Granite can't hold a thread, so the base and the two risers of a wafer stage need ten M30 threads set into the stone, flush with its faces. Four in the upright sides of the base lift its 2.3 t, and since two of the four slings may carry everything, each must take 2300 x 9.81 / 2 = 11.3 kN across its axis. Two under the base hold damper stems with 45 mm of thread, and four in the risers take bridge studs that reach 59 mm in, stand 100 mm apart and have only 97 mm of stone beneath them; the stage works in a clean room, and 120 threads are needed a year.

The side pull decides the diameter, because it presses on the stone hardest at the mouth of the hole. An M30 lifting eye holds the sling about 55 mm out from the face, and this lever adds to the pressure. With 65 mm across and 80 mm of length that is (4 + 6 x 55 / 80) x 11.3 kN / (65 x 80 mm) = 17.7 MPa, under a tenth of the 200 MPa or so that crushes granite. In the risers this size still leaves 17 mm of stone beneath and about 35 mm between neighbours.

The insert is glued in with 0.1 mm of epoxy all round. Two grooves, 3 mm wide and 1 mm deep, let the epoxy lock it against being pulled out. The thread is 62 mm deep, enough for the 59 mm of a bridge stud. Its bore stops at 69 mm, so 11 mm of solid floor keeps epoxy out of the thread.

Stainless steel 316 needs no coat, which would otherwise lie between metal and glue. The insert is round throughout, so it is turned from bar in one chucking, with the thread square to the face.

CAD program (CadQuery, mm):

```python
"""Insert M30."""

import math
import cadquery as cq

INSERTS = {6: (14, 22, 14), 8: (20, 28, 17), 12: (26, 38, 25), 16: (32, 50, 35), 30: (65, 80, 62)}  # thread: diameter, length, depth of thread
INSERT_KEYS, INSERT_KEY_W, INSERT_KEY_T = (0.4, 0.7), 3, 1  # grooves for the epoxy, at shares of the length
METRIC = {3: (0.5, 3.4, 5.5, 6.5, 2.5), 4: (0.7, 4.5, 7, 8, 3), 5: (0.8, 5.5, 8.5, 10, 4), 6: (1, 6.6, 10, 11, 5),
          8: (1.25, 9, 13, 15, 6), 10: (1.5, 11, 16, 18, 8), 12: (1.75, 13.5, 18, 20, 10), 16: (2, 18, 24, 28, 14), 30: (3.5, 33, 45, 48, 22)}
LEAD_IN = 1  # chamfer of turned ends


def core(d):
    """The tapping drill."""
    return math.ceil(round(10 * (d - METRIC[d][0]), 3)) / 10


def run_on(d, depth):
    return depth + math.ceil(2 * METRIC[d][0])


thread = 30

d, length, depth = INSERTS[thread]
part = cq.Workplane("XY").circle(d / 2).extrude(-length).faces("<Z").edges().chamfer(LEAD_IN)

for share in INSERT_KEYS:
    groove = (
        cq.Workplane("XY", origin=(0, 0, -round(share * length) - INSERT_KEY_W / 2))
        .circle(d / 2 + INSERT_KEY_T)
        .circle(d / 2 - INSERT_KEY_T)
        .extrude(INSERT_KEY_W)
    )
    part = part.cut(groove)

part = part.cut(cq.Workplane("XY").circle(thread / 2).extrude(-depth))
part = part.cut(cq.Workplane("XY").circle(core(thread) / 2).extrude(-run_on(thread, depth)))

result = part
```
